- Cross plate of a welded elbow bracket. It joins the side that hangs on the lifting bar to the side that carries the second arm.
- Datum: the bar's pivot, x toward the column, z up, y across.
- Side cheeks: inner faces at y = ±58, reaching from z = -64 to 32 at this plate.
- Two 12 mm shelves come from the other side, with undersides at z = -46 and 54. The lower one butts against this plate, the upper one lies on it.
- The shelves pull and push with about 12 kN each, along x.
- Room: the bar's end sweeps a 66 mm radius round the datum, and a bearing housing comes to x = -92.
- 60 a year.

Between the sweeping bar end at x = -66 and the housing at x = -92 there are 26 mm. A 15 mm plate at x = -85 to -70 leaves 4 mm to the bar and 7 mm to the housing.

Is 15 mm enough? The lower shelf presses 12 kN across a 116 mm span between the cheeks, which makes 174 N m. If only 60 mm of the plate's height help, that is 77 MPa, well within S355. The upper shelf pulls 28 mm above the cheeks: 336 N m over 116 mm, or 77 MPa again, with more at the corners, to be tested.

So the part is a plain rectangle, 116 x 112 mm, laser cut and welded in. Its top edge, at z = 54, bears the upper shelf. Its lower edge runs 12 mm past the lower shelf's underside, which gives the weld there a full corner. It has no holes, because nothing has to pass.

The model, in build123d:

```python
"""Elbow web, laid flat: x here is the bracket's y, y is its z, and the thickness runs from its x = -85 toward the column."""

from build123d import *

UP = (0, 0, 1)
ELBOW_IN = 58
WEB_T = 15
SHELF_Z = (-46, 54)


def outline(points, plane=Plane.XY):
    """A sketch through corners (x, y) or (x, y, radius)."""
    with BuildSketch(plane) as sketch:
        Polygon(*[p[:2] for p in points], align=None)
        for x, y, *radius in points:
            if radius:
                fillet(sketch.vertices().sort_by_distance((x, y, 0))[0], radius[0])
    return sketch.sketch


def panel(x0, x1, y0, y1, *radius):
    return outline([(x0, y0, *radius), (x1, y0, *radius), (x1, y1, *radius), (x0, y1, *radius)])


with BuildPart() as web:
    extrude(panel(-ELBOW_IN, ELBOW_IN, SHELF_Z[0] - 12, SHELF_Z[1]), WEB_T, UP)

result = web.part
```
